Children look a panda cub in the face first, and its nose is the one hard, glossy thing on a plush snout. Sixty are needed a year.

- It lies in a shallow bed in the snout: 5 mm deep at the middle, and about a third of that 34 mm to each side and 10 mm up and down.
- The snout round the bed curves in both directions, and its surface is known; no gap may show at the edge. This surface is the outline of the pile: the plush is 2 mm thick, and glued to an ABS shell.
- It must look like a cub's nose, nostrils included, from half a metre.
- It gets bumped and poked, so it has no sharp point, and nothing may come loose.

Its back must match a doubly curved snout, and 60 a year don't justify a mould, so the nose is printed in black resin. The back is the snout's own surface, cut out of the body. That leaves no gap at the rim, but glue there grips only the tips of the pile, and a nose held by these alone can come loose. So inside a border 3 to 4 mm wide the back has a root, 52 mm wide and 12 mm high, which reaches 2 mm deeper, through a window in the plush, and is glued with epoxy to the roughened ABS shell. On the root's 4 cm² a straight pull of 100 N is 0.25 MPa, and such a joint holds over 2 MPa. The head fur's designer is asked for the window: the root's shape, 0.5 mm larger all round.

From the front it is a rounded triangle, 60 mm wide near the top and 20 mm high, which covers the deepest part of the bed. The front is part of a large egg-shaped dome, so it bulges gently and has no point.

The nostrils are two blind oval dents, 18 × 7 mm and about 4 mm deep, 13 mm to each side of the middle. They slant by 24° and turn outward with the dome. Being blind, they keep fingers and dirt off the plush behind.

The part in CadQuery (millimetres):

```python
"""Nose, drawn at its place on the robot: the origin is on the floor under the middle of the trunk, -y is ahead and z is up.
The middle of the bed is at x = 0, z = 250."""

import math
import cadquery as cq

HEAD_LUMPS = {
    "cranium": ((0, -448, 329), (157, 123, 151), 4, 2.1, 1),
    "cheek": ((47, -501, 275), (124, 72, 101), -7, 2.1, 70),
    "brow": ((0, -548, 348), (74, 61, 69), 0, 2, 60),
    "muzzle": ((0, -572, 262), (54, 50, 36), 12, 2.3, 70),
    "bridge": ((0, -606, 276), (36, 38, 20), 20, 2.4, 46),
    "jaw": ((0, -547, 215), (52, 44, 16), 4, 2.3, 30),
    "lip": ((21, -593, 245), (33, 27, 17), 10, 2.4, 26),
}
TRUNK_LUMPS = {
    "shoulder": ((111, -188, 344), (78, 85, 135), 19, 2, 60),
    "haunch": ((131, 304, 320), (106, 113, 150), 7, 2, 60),
}
TRUNK_FROM, TRUNK_STEP, TRUNK_FULL, NECK_BLEND = -440, 100, 2.3, 24
TRUNK_ROWS = [  # half width, belly, back, widest line
    (161, 214, 499, 339), (165, 178, 556, 355), (163, 164, 581, 368), (162, 168, 592, 378),
    (174, 174, 596, 383), (196, 182, 592, 384), (212, 200, 581, 383), (221, 230, 563, 381)]
THROAT_DOME, RUMP_DOME = (-430, 70), (200, 222)
RUFF_BACK = -329
DENTS = {  # centre, spread, depth
    "cleft": ((0, -620, 231), (5, 14, 11), 5), "nose bed": ((0, -636, 250), (34, 30, 10), 5),
    "smile": ((47, -594, 228), (10, 12, 6), 3.5), "corner of the mouth": ((58, -584, 235), (12, 11, 5), 3)}
PATCH_AT = ((61, -586, 304), 28, 4)
PATCH_SLANT = -58
PATCH_FLAT = ((31, 13), 34)
EAR_AT, EAR_FLAT = ((127, -501, 392), 60, 28, -64), ((42, 20), 50)
NOSE = [(0, 259), (13, 258), (26, 258), (30, 254), (23, 247), (12, 244), (6, 241), (0, 239)]
NOSE_DOME = ((0, -600, 270), (48, 43, 44))
FUR = 2  # from the outline of the pile to the ABS shell
NOSE_ROOT = [(3, 243), (11, 247), (22, 250), (26, 253), (25, 255)]  # one half of what passes through the plush, 3 to 4 mm inside the outline
NOSTRIL = ((13, -636, 250), (9, 4, 3.5), 24, -16)  # centre, half sizes, slant, turn


def turn_about(axis, angle):
    return cq.Location((0, 0, 0), axis, angle)


def face_plane(at, turn, rise, twist=0):
    """A plane on the head's left side: its normal is turned from straight ahead, and raised."""
    return cq.Plane(cq.Location(at) * turn_about((0, 0, 1), turn) * turn_about((1, 0, 0), 90 - rise) * turn_about((0, 0, 1), twist))


FLATS = [(*(v.toTuple() for v in (p.origin, p.xDir, p.yDir, p.zDir)), *size)
         for p, size in ((face_plane(*PATCH_AT, PATCH_SLANT), PATCH_FLAT), (face_plane(*EAR_AT), EAR_FLAT))]


def turned(y, z, angle):
    c, s = math.cos(math.radians(angle)), math.sin(math.radians(angle))
    return y * c - z * s, y * s + z * c


def blend(a, b, reach):
    return min(a, b) - max(reach - abs(a - b), 0) ** 3 / (6 * reach ** 2)


def oval(x, y, z, rx, ry, rz, n):
    u, v, w = abs(x) / rx + 1e-9, abs(y) / ry + 1e-9, abs(z) / rz + 1e-9
    g = (u ** n + v ** n + w ** n) ** (1 / n)
    return (g - 1) / math.hypot((u / g) ** (n - 1) / rx, (v / g) ** (n - 1) / ry, (w / g) ** (n - 1) / rz)


def lump(p, centre, half, nod, n):
    return oval(p[0] - centre[0], *turned(p[1] - centre[1], p[2] - centre[2], -nod), *half, n)


def trunk_row(y):
    """Half width, belly, back and widest line at y, on a fair curve along the rows."""
    k, t = divmod((y - TRUNK_FROM) / TRUNK_STEP, 1)
    rows = [TRUNK_ROWS[min(max(int(k) + i, 0), len(TRUNK_ROWS) - 1)] for i in (-1, 0, 1, 2)]
    share = ((1 - t) ** 3, 3 * t ** 3 - 6 * t * t + 4, 1 + 3 * t * (1 + t - t * t), t ** 3)
    return [sum(s * v for s, v in zip(share, column)) / 6 for column in zip(*rows)]


def body_form(p):
    x, y, z = p
    half, low, high, mid = trunk_row(y)
    past, dome = (min(y - THROAT_DOME[0], 0), THROAT_DOME[1]) if y < 0 else (max(y - RUMP_DOME[0], 0), RUMP_DOME[1])
    d = oval(x, past, z - mid, half, dome, high - mid if z > mid else mid - low, TRUNK_FULL)
    for *shape, reach in TRUNK_LUMPS.values():
        d = blend(d, lump((abs(x), y, z), *shape), reach)
    if y > RUFF_BACK + 50:
        return d
    head = math.inf
    for *shape, reach in HEAD_LUMPS.values():
        one = lump(p, *shape)
        head = blend(head, blend(one, lump((-x, y, z), *shape), reach) if shape[0][0] else one, reach)
    return blend(d, head, NECK_BLEND)


def fur_form(p):
    """The body's form, pressed flat under eye patches and ears, and dented at the nose and along the mouth."""
    d, left = body_form(p), (abs(p[0]), p[1], p[2])
    for origin, across, up, out, (long, wide), fade in FLATS:
        u, v, w = (sum((q - o) * a for q, o, a in zip(left, origin, axis)) for axis in (across, up, out))
        t = min(max(1 - oval(u, v, w, long, wide, long, 2.4) / fade, 0), 1)
        d += (w - d) * t ** 3 * (10 - 15 * t + 6 * t * t)
    return d + sum(depth * math.exp(-sum(((q - c) / r) ** 2 for q, c, r in zip(left, at, spread))) for at, spread, depth in DENTS.values())


def touch(form, start, way):
    """Where a line from inside leaves the form, and the outward normal there."""
    (x, y, z), (u, v, w) = start, cq.Vector(*way).normalized().toTuple()
    depth = lambda r: form((x + r * u, y + r * v, z + r * w))
    near, inside = 1, depth(1)
    while (outside := depth(far := near + max(-0.8 * inside, 3))) < 0:
        near, inside = far, outside
    for _ in range(4):
        r = near + (far - near) * inside / (inside - outside)
        near, inside, far, outside = (r, d, far, outside) if (d := depth(r)) < 0 else (near, inside, r, d)
    x, y, z = x + r * u, y + r * v, z + r * w
    normal = cq.Vector(form((x + 0.01, y, z)) - d, form((x, y + 0.01, z)) - d, form((x, y, z + 0.01)) - d).normalized()
    return cq.Vector(x, y, z), normal


def sections(form, axis, stations, around, stretch=(1, 1, 1)):
    """Rings on the form. A station is a point inside, and the angle off the axis at which the ring is seen from it."""
    axis = cq.Vector(*axis).normalized()
    right = cq.Vector(-1, 0, 0)
    spokes = [right * math.cos(a) + axis.cross(right) * math.sin(a) for a in (math.tau * k / around for k in range(around))]
    way = lambda spoke, a: [v * k for v, k in zip((axis * math.cos(a) + spoke * math.sin(a)).toTuple(), stretch)]
    return [[touch(form, at, way(spoke, math.radians(a))) for spoke in spokes] for at, a in stations]


def lofted(rings, depth):
    """The solid through the rings, taken in by depth."""
    wires = []
    for ring in rings:
        points = [p - n * depth for p, n in ring]
        if ring is rings[0] or ring is rings[-1]:
            middle = sum(points, cq.Vector(0, 0, 0)) * (1 / len(points))
            up = (points[0] - middle).cross(points[len(points) // 4] - middle).normalized()
            points = [p - up * (p - middle).dot(up) for p in points]
        half, loop = len(points) // 2, points * 2
        way = lambda k: ((loop[k + 1] - loop[k - 1]) * 8 - loop[k + 2] + loop[k - 2]) * (1 / 12)
        wires.append(cq.Wire.assembleEdges([
            cq.Edge.makeSpline(loop[k:k + half + 1], tangents=[way(k), way(k + half)], parameters=list(range(half + 1)), scale=False)
            for k in (0, half)]))
    return cq.Solid.makeLoft(wires)


def egg(half, steps=16, around=24):
    """One lump as a solid, with its middle at the origin."""
    rings = sections(lambda p: oval(*p, *half, 2), (0, 0, 1), [((0, 0, 0), 180 - 180 * (k + 0.25) / (steps - 0.5)) for k in range(steps)], around, stretch=half)
    return lofted(rings, 0)


snout_rings = sections(fur_form, (0, -1, -0.13), [((0, -520, 265), a) for a in (1.5, *range(3, 45, 2), 45, 48)], 72)
(x, y, z), half, slant, turn = NOSTRIL
front = cq.Workplane("XZ", origin=(0, NOSE_DOME[0][1], 0))
reach = 2 * NOSE_DOME[1][1]

# the snout's plush, with a window for the root
window = front.polyline([*NOSE_ROOT, *((-u, v) for u, v in NOSE_ROOT[::-1])]).close().extrude(reach)
pile = cq.Workplane(obj=lofted(snout_rings, 0)).cut(window)

side_line = cq.Workplane("XZ", origin=(0, NOSE_DOME[0][1], 0)).spline(NOSE, tangents=[(1, 0), (-1, 0)]).val()
outline = cq.Face.makeFromWires(cq.Wire.assembleEdges([side_line, side_line.mirror("YZ")])).clean()
nose = (
    cq.Workplane(obj=cq.Solid.extrudeLinear(outline, cq.Vector(0, -reach, 0)))
    .intersect(cq.Workplane(obj=egg(NOSE_DOME[1]).moved(cq.Location(NOSE_DOME[0]))))
    .cut(cq.Workplane(obj=lofted(snout_rings, FUR)))  # the root stands on the shell
    .cut(pile)  # the border lies on the pile
)
nostril = egg(half)
for side in (1, -1):
    place = cq.Location((side * x, y, z)) * turn_about((0, 1, 0), -side * slant) * turn_about((0, 0, 1), -side * turn)
    nose = nose.cut(cq.Workplane(obj=nostril.moved(place)))

result = nose
```
